The first chain stage of a small field carrier needs its large wheel.

1. Chain: 08B-1, pitch 12.7 mm, rollers 8.51 mm, 7.75 mm between the inner plates.
2. The motor has 19 teeth, and this wheel must turn at a third of its speed.
3. It is carried by a hub with a pilot 39.96 mm in diameter and 6 mm long, and a flat flange 80 mm across. Four M8 threads lie on a 60 mm circle.
4. The screws are M8 × 16 with 0.8 mm washers, and need at least 7 mm of thread in the hub.
5. Torque is 45 N m at the peak, both ways.
6. The chain runs open, in dust and rain.
7. Two are wanted each year, and low weight is welcome.

A third of the speed means 57 teeth, with a pitch diameter of 230.5 mm. At 45 N m the chain pulls with 45 / 0.115 = 390 N, so strength is no issue, but wear is; C45 suits the teeth.

Laser cutting from plate gives teeth, holes and windows in one go, without a gear cutter. The blank is then faced on the lathe to 7.2 mm, to run inside the chain's 7.75. Both faces are chamfered at the rim, to lead the plates on. The 40 mm bore is turned too, as it centres the wheel. Zinc plating keeps off the rain.

With 7.2 mm of plate, the screws reach 8 mm into the hub. The pilot ends 1.2 mm short of the far face.

Six 56 mm windows take out 0.8 kg, over a third of the disc. The bridges between them are 16 mm wide, and each passes on only about 100 N.

Without a guard the drive is not safe. The wheel turns about 1 m above the ground: the chain can draw fingers in where it meets the teeth, and the windows can shear them against the head of a frame screw 11 mm behind. No shape of the wheel cures the first, and a guard keeps hands from both, so the windows stay. A fixed sheet-metal guard, held by screws, is asked of the frame's designer. It must close off wheel and chain wherever a hand can reach. Any gap in it may be at most 6 mm wide, and must lie at least 10 mm from the wheel and chain. The loop of chain that it covers is 230.5 + 11.8 = 242 mm high at the wheel, and 667 mm long with the motor's sprocket. To tension the carrier's chains, the wheel's shaft is set up to 7 mm higher or lower, and the motor is pushed forward; in every setting the guard must clear the chain, and its gaps must keep their 10 mm. The frame's rear rail passes only 12 mm above the chain, and 12 - 7 = 5 mm with the shaft at its highest, so the guard closes against the rail instead of passing under it. It isn't sealed, so the wheel still has to stand dust and rain. Until the guard is fitted, the carrier must not run.

The model, in build123d:

```python
"""Main sprocket."""

import math
from functools import cache
from build123d import *

CLEAR = {4: 4.5, 6: 6.6, 8: 9}  # clearance holes
PITCH = 12.7
ROLLER = 8.51
MAIN_TEETH = 57
TOOTH_W, TOOTH_RELIEF, TOOTH_RELIEF_H = 7.2, 1.65, 6.35  # the teeth narrow by 0.13 pitch on each face, over half a pitch
MAIN_WINDOWS, MAIN_WINDOW_D, MAIN_WINDOW_PCD = 6, 56, 144
HUB_PCD = 60
MAIN_BORE = 40
HUB_CHAMFER = 0.5
X = Vector(1, 0, 0)
Z = Vector(0, 0, 1)
CUT = Mode.SUBTRACT


def pitch_radius(teeth):
    return PITCH / 2 / math.sin(math.pi / teeth)


def turned(points, axis=Axis.Z, mode=Mode.ADD):
    """Revolves a half section, given as (radius, place along the axis)."""
    revolve(Face(Wire.make_polygon([X * r + axis.direction * h for r, h in points])), axis, mode=mode)


def tip_radius(teeth):
    return pitch_radius(teeth) + 0.28 * ROLLER


@cache
def sprocket_outline(teeth):
    """Teeth to ISO 606, with a gap on +x."""
    seat, flank, pitch_r = 0.515 * ROLLER, 0.12 * ROLLER * (teeth + 2), pitch_radius(teeth)
    tip_r, span = tip_radius(teeth), math.radians(69 - 45 / teeth)
    toward = Vector(-math.cos(span), math.sin(span))
    end, centre = X * pitch_r + toward * seat, X * pitch_r + toward * (seat + flank)
    turn = math.atan2(centre.Y, centre.X) - math.acos((centre.length**2 + tip_r**2 - flank**2) / (2 * centre.length * tip_r))
    tip = Vector(math.cos(turn), math.sin(turn)) * tip_r
    middle = centre + ((end + tip) / 2 - centre).normalized() * flank
    below = [Vector(p.X, -p.Y) for p in (tip, middle, end)]
    land = [tip, (X * tip_r).rotate(Axis.Z, 180 / teeth), below[0].rotate(Axis.Z, 360 / teeth)]
    arcs = [below, [below[2], X * (pitch_r - seat), end], [end, middle, tip], land]
    return Face(Wire([Edge.make_three_point_arc(*[p.rotate(Axis.Z, k * 360 / teeth) for p in arc]) for k in range(teeth) for arc in arcs]))


def toothed_disc(teeth):
    """The tooth section of ISO 606 for chain 08B-1, about z = 0: both faces are chamfered to lead the chain's plates on."""
    start, slope = tip_radius(teeth) - TOOTH_RELIEF_H, TOOTH_RELIEF / TOOTH_RELIEF_H
    with BuildPart() as disc:
        extrude(sprocket_outline(teeth), TOOTH_W / 2, dir=Z, both=True)
        for s in (1, -1):
            turned([(start - 1, s * (TOOTH_W / 2 + slope)), (start + PITCH, s * (TOOTH_W / 2 + slope)), (start + PITCH, s * (TOOTH_W / 2 - slope * PITCH))], mode=CUT)
    return disc.part


@cache
def make_main_sprocket():
    with BuildPart() as sprocket:
        add(toothed_disc(MAIN_TEETH))
        Hole(MAIN_BORE / 2)
        chamfer(sprocket.edges().filter_by(GeomType.CIRCLE).filter_by(lambda e: abs(e.radius - MAIN_BORE / 2) < 0.01), HUB_CHAMFER)
        with PolarLocations(HUB_PCD / 2, 4, 45):
            Hole(CLEAR[8] / 2)
        with PolarLocations(MAIN_WINDOW_PCD / 2, MAIN_WINDOWS):
            Hole(MAIN_WINDOW_D / 2)
    return sprocket.part


result = make_main_sprocket()
```
